- Closes a stator slot after winding and keeps the two coils in it apart, since they belong to different phases at up to 240 V.
- Nine slots, 40° apart. Datum: the motor's axis and the slot's centre line; the neighbouring teeth lie 20° to each side.
- Each slot has an insulating liner, 62 mm long. Its lips run square to each tooth, with their inner face 23.8 mm from the axis along that tooth. The liner's flanks are 4.3 mm from the tooth's centre line, and its floor is 31.97 mm out on the slot's centre line.
- The slot's mouth into the bore is 2.4 mm wide.
- The coils start 24.35 mm out along the teeth and leave a 2.2 mm lane between them.
- Pushed in endways by hand, then varnished in place. No load but loose wire; 150 °C.
- 27,000 a year.

One constant section can do both jobs, so the wedge is an extruded PPSU profile cut to the liner's 62 mm. PPSU bears the 150 °C and insulates.

- Two wings, 0.5 mm thick, lie on the liner's lips and shut the mouth. They follow the lips' slope to each side, which makes a shallow V about 8 mm wide. They fit under the coils, which start 0.55 mm above the lips.
- Each wing laps its lip by 2.6 mm. Current creeping from a coil to the tooth tip has to go round the wing's end and back along the lip.
- A 1 mm stem stands in the 2.2 mm lane and parts the phases, with 0.6 mm free on each side for uneven wire. It reaches 31.9 mm from the axis, just short of the liner's floor.
- The profile is symmetrical, so either end can go in first.

CAD program (FreeCAD, mm):

```python
"""Slot wedge. Pushed in after winding: its wings lap the liner's lips and shut the mouth, and its stem parts the two phases."""

from math import atan2, cos, degrees, hypot, radians, sin, tan
import FreeCAD as App
import Part
from FreeCAD import Vector


def polar(r, angle):
    return r * cos(radians(angle)), r * sin(radians(angle))


def slope(length, angle):
    return length * tan(radians(angle))


TEETH = 9
LAMINATIONS = 112
LAMINATION_T = 0.5
TOOTH_W = 7.6
TOOTH_TIP = 23.3
TOOTH_ROOT = 32.2
FLOOR_FALL = 13
SLOT_R = 0.8
LINER_T = 0.5
WEDGE_T, WEDGE_PLAY, SEPARATOR_T = 0.5, 0.05, 1
INSULATOR_T = 3
TOOTH_ANGLE = 360 / TEETH
STACK_L = LAMINATIONS * LAMINATION_T
LINER_L = STACK_L + 2 * INSULATOR_T


def on_tooth(along, across):
    """A point given along and across a tooth, in the frame of the slot beside it."""
    return polar(hypot(along, across), degrees(atan2(across, along)) - TOOTH_ANGLE / 2)


def beside_lane(along, lane):
    """How far across a tooth the edge of a lane down the slot's middle lies."""
    return slope(along, TOOTH_ANGLE / 2) - lane / 2 / cos(radians(TOOTH_ANGLE / 2))


def slot_floor(across, inset):
    """How far along a tooth the slot's floor lies; it falls away from the root, so that the yoke keeps its width."""
    return TOOTH_ROOT - inset / cos(radians(FLOOR_FALL)) - slope(across - TOOTH_W / 2, FLOOR_FALL)


def lane_end(lane, inset):
    """How far along a tooth a lane's edge meets the floor."""
    return slot_floor(beside_lane(0, lane), inset) / (1 + slope(slope(1, TOOTH_ANGLE / 2), FLOOR_FALL))


under, edge = TOOTH_TIP + LINER_T + WEDGE_PLAY / 2, TOOTH_W / 2 + SLOT_R
over, end = under + WEDGE_T, lane_end(SEPARATOR_T, LINER_T + WEDGE_PLAY)
half = [on_tooth(under, edge), on_tooth(over, edge), *[on_tooth(along, beside_lane(along, SEPARATOR_T)) for along in (over, end)]]
points = [on_tooth(under, beside_lane(under, 0)), *half, *[(x, -y) for x, y in reversed(half)]]
profile = Part.makePolygon([Vector(x, y, 0) for x, y in points + points[:1]])
wedge = Part.Face(profile).extrude(Vector(0, 0, LINER_L))

result = wedge
Part.show(result)
```
